- Blows about 35 L/s of air over the cylinder of a small two-stroke engine in a drone.
- It sits on the crankshaft's upper end, which turns anticlockwise seen from above, up to 9,000 rpm.
- Datum: the shaft's 15 mm shoulder. Above it, a 10 mm seat is 9.5 mm long, with a key 3 mm wide that stands 1.2 mm proud. An M8 stud follows, with a 16 mm washer and a nut.
- Housing: floor 2 mm below the datum, roof 15.2 mm above it, nearest wall 58 mm from the axis. Air enters through a 66 mm hole in the roof and leaves sideways.
- Engine vibration, heat, dust and spray.
- 60 a year.

Air comes in at the middle and leaves at the rim, so this is a radial fan. At 60 a year a mould is not worth making: a 6061 disc is turned, the blades are milled out of it, and the keyway is broached.

The disc is 100 mm across and 1.5 mm thick. Eleven blades, also 1.5 mm, stand up to 14 mm, 1.2 mm under the roof. They start just outside the 66 mm inlet and lean back 25° against the rotation. At the rim the open band is π x 100 x 12.5 = 3,900 mm², so 35 L/s leaves at about 9 m/s. The flow itself has to be measured.

Tip speed is 47 m/s, which by itself stresses the aluminium to only about 6 MPa (density times speed squared). The blades add more, because they stand on one face and bend the disc. Each weighs 0.87 g and pulls outward with 32 N, 7 mm above the disc's mid-plane: 11 x 32 x 7 = 2,460 N mm in all. If the disc took all of that at the hub's edge, 63 mm round and 1.5 mm thick, it would see 105 MPa. With the 6 MPa that is about 110 MPa at most, against a yield of about 275 MPa for 6061-T6. The hub is 20 mm across and 10 mm high, 0.5 mm longer than the seat, so the nut clamps the hub and not the shaft's step.

CAD program (FreeCAD, mm):

```python
"""Cooling fan."""

import FreeCAD as App
import Part
from FreeCAD import Vector

FAN_SEAT_D = 10
FAN_KEY = (3, 8)
FAN_D, FAN_EYE_D, FAN_H, FAN_T, FAN_HUB, FAN_BLADES, FAN_SWEEP = 100, 66, 14, 1.5, (20, 10), 11, 25

ORIGIN = Vector(0, 0, 0)
Z = Vector(0, 0, 1)


def slot(length, width):
    r = width / 2
    x = length / 2 - r
    return Part.Face(Part.Wire([
        Part.LineSegment(Vector(-x, -r, 0), Vector(x, -r, 0)).toShape(),
        Part.Arc(Vector(x, -r, 0), Vector(x + r, 0, 0), Vector(x, r, 0)).toShape(),
        Part.LineSegment(Vector(x, r, 0), Vector(-x, r, 0)).toShape(),
        Part.Arc(Vector(-x, r, 0), Vector(-x - r, 0, 0), Vector(-x, -r, 0)).toShape(),
    ]))


KEYWAY_R = FAN_SEAT_D / 2 + 1.4  # DIN 6885


def fan_blade():
    length = (FAN_D - FAN_EYE_D) / 2 + 0.5
    b = slot(length, FAN_T).extrude(Vector(0, 0, FAN_H - FAN_T))
    b.rotate(ORIGIN, Z, -FAN_SWEEP)
    b.translate(Vector((FAN_D + FAN_EYE_D) / 4, 0, FAN_T))
    return b


blade = fan_blade()
p = Part.makeCylinder(FAN_D / 2, FAN_T)
hub = Part.makeCylinder(FAN_HUB[0] / 2, FAN_HUB[1])
blades = []
for k in range(FAN_BLADES):
    b = blade.copy()
    b.rotate(ORIGIN, Z, 360 * k / FAN_BLADES)
    blades.append(b)
p = p.multiFuse([hub] + blades).removeSplitter()
p = p.cut(Part.makeCylinder(FAN_SEAT_D / 2, FAN_H))
p = p.cut(Part.makeBox(KEYWAY_R, FAN_KEY[0], FAN_H, Vector(0, -FAN_KEY[0] / 2, 0)))

result = p.removeSplitter()
Part.show(result)
```
